We need the knuckle end of a prosthetic middle finger. The link it belongs to is made in two pieces, permanently joined; yours runs from the knuckle to that joint. Take the knuckle pin as origin, x toward the tip, z out of the back.

The palm offers a lug 8.4 mm wide that turns freely on the 3 mm pin, so your part must hold the pin, which is 15.2 mm long between heads of 3.6 mm. The lug's square back reaches 5.85 mm ahead of the pin. Its underside slopes from 5.45 mm below the pin to 8.5 mm below, 8.1 mm behind. The palm's face is 9.2 mm behind the pin. Travel is 0 to 90°, with a stop at each end.

The front piece starts at x = 23, 18.2 mm across, with a 4 × 8 × 2.4 mm key centred there at z = 0.5. Two 0.8 mm lines pass at z = 4.4 and −5 at the knuckle, 4.4 and −3.5 at x = 23. Inside the lug the lower one runs under a drum that reaches 4.8 mm below the pin. The lower pulls 47 N; the tip, 71 mm out, carries 0.2 kg. Ten a year.

With the finger straight, the taut lower line lies against the lug's drum, its middle 4.8 + 0.4 = 5.2 mm from the pin, and turns the finger with 47 × 5.2 = 244 N mm. That is 3.4 N at the tip, against 2 N for 0.2 kg.

The end is a fork 9 mm wide, 0.3 mm a side more than the lug. Its cheeks are 3.1 mm thick between lug and pin heads. They are rounded to 7.7 mm radius and so clear the palm's face by 1.5 mm. The pin hole is reamed to 3 mm, for a tight fit.

The fork's floor stands 5.95 mm ahead of the pin, so the lug's back meets it after 0.1 mm and stops the finger when straight. Below the axis the floor slopes away, and meets the lug's underside at 90°.

It is printed in ABS, standing on the seam with the fork upward. That gives a flat face for an acetone bond. The taut line presses the link against its pin, so it closes the layers and doesn't pull them apart. The lower line's 2 mm hole slopes between its two heights.

The model, in CadQuery:

```python
"""Middle first rear."""

import cadquery as cq

length, seam = 37, 23
across, belly, tongue, over, under = (17, 17.2), 18.2, 8.4, 4.4, (5, 2.8)
PLAY, STOP_GAP = 0.3, 0.1  # beside a tongue; from the end of the fork to its square back
REACH, CHEEK_IN, SHOULDER_IN = 0.7, 0.8, 0.4  # depth of a fork past its pin, in radii; cheek and shoulder inside the radius
PIN_D = 3  # filament pin and its hole in the cheeks
PIN_LONG = 15.2  # between the heads
PIN_SEAT = 4
CHANNEL_D = 2
KEY, KEY_PLAY, KEY_UP = (4, 8, 2.4), 0.4, 0.5  # key that lines up two bonded halves or a cover
EDGE = 0.3


def fork_back(k, height):
    """From pin k to the end of its fork, which is square above the pin and sloped below it."""
    return REACH * across[k] / 2 + (1 - REACH) * max(-height, 0)


def link_channel(near, far):
    """Both mouths of a line's hole in the link."""
    return cq.Vector(fork_back(0, near), 0, near), cq.Vector(length - fork_back(1, far), 0, far)


near, far = across[0] / 2, across[1] / 2
skin = [(-near, near - 0.6), (0, near), (seam, belly / 2), (length, far), (length + far, far - 0.4)]
half = (
    cq.Workplane("XY")
    .moveTo(*skin[0])
    .spline(skin[1:], includeCurrent=True)
    .lineTo(skin[-1][0], 0)
    .lineTo(skin[0][0], 0)
    .close()
    .revolve(360, (0, 0), (1, 0))
    .rotate((0, 0, 0), (1, 0, 0), -90)
    .cut(cq.Workplane("YZ", origin=(seam, 0, 0)).circle(belly).extrude(length))
    .faces(">X")
    .edges()
    .chamfer(EDGE)
)

# Through the pin's middle and square to it: x points toward the free end, y out of the back.
side_view = cq.Plane(origin=(0, 0, 0), xDir=(-1, 0, 0), normal=(0, 1, 0))
r = near
ends = (
    cq.Workplane(side_view)
    .rect(2 * r, 4 * r, centered=(False, True))
    .extrude(2 * r, both=True)
    .cut(cq.Workplane(side_view).circle(r - CHEEK_IN).extrude(2 * r, both=True))
)
relief = -r - STOP_GAP  # meets the tongue's underside at full bend
slot = [(2 * r, 2 * r), (-REACH * r, 2 * r), (-REACH * r, 0), (relief, SHOULDER_IN - r), (relief, -2 * r), (2 * r, -2 * r)]
half = (
    half.cut(ends)
    .cut(cq.Workplane(side_view).polyline(slot).close().extrude(tongue / 2 + PLAY, both=True))
    .cut(cq.Workplane(side_view).circle(PIN_D / 2).extrude(2 * r, both=True))
)
for side in (1, -1):
    seat = cq.Workplane(side_view).workplane(offset=side * PIN_LONG / 2).circle(PIN_SEAT / 2).extrude(side * r)
    half = half.cut(seat)

for heights in ((over, over), (-under[0], -under[1])):
    start, end = link_channel(*heights)
    channel = (
        cq.Workplane(cq.Plane(origin=start, normal=end - start))
        .workplane(offset=-1)
        .circle(CHANNEL_D / 2)
        .extrude((end - start).Length + 2)
    )
    half = half.cut(channel)

key_pocket = cq.Workplane("XY").box(*(size + KEY_PLAY for size in KEY)).translate((seam, 0, KEY_UP))
result = half.cut(key_pocket)
```
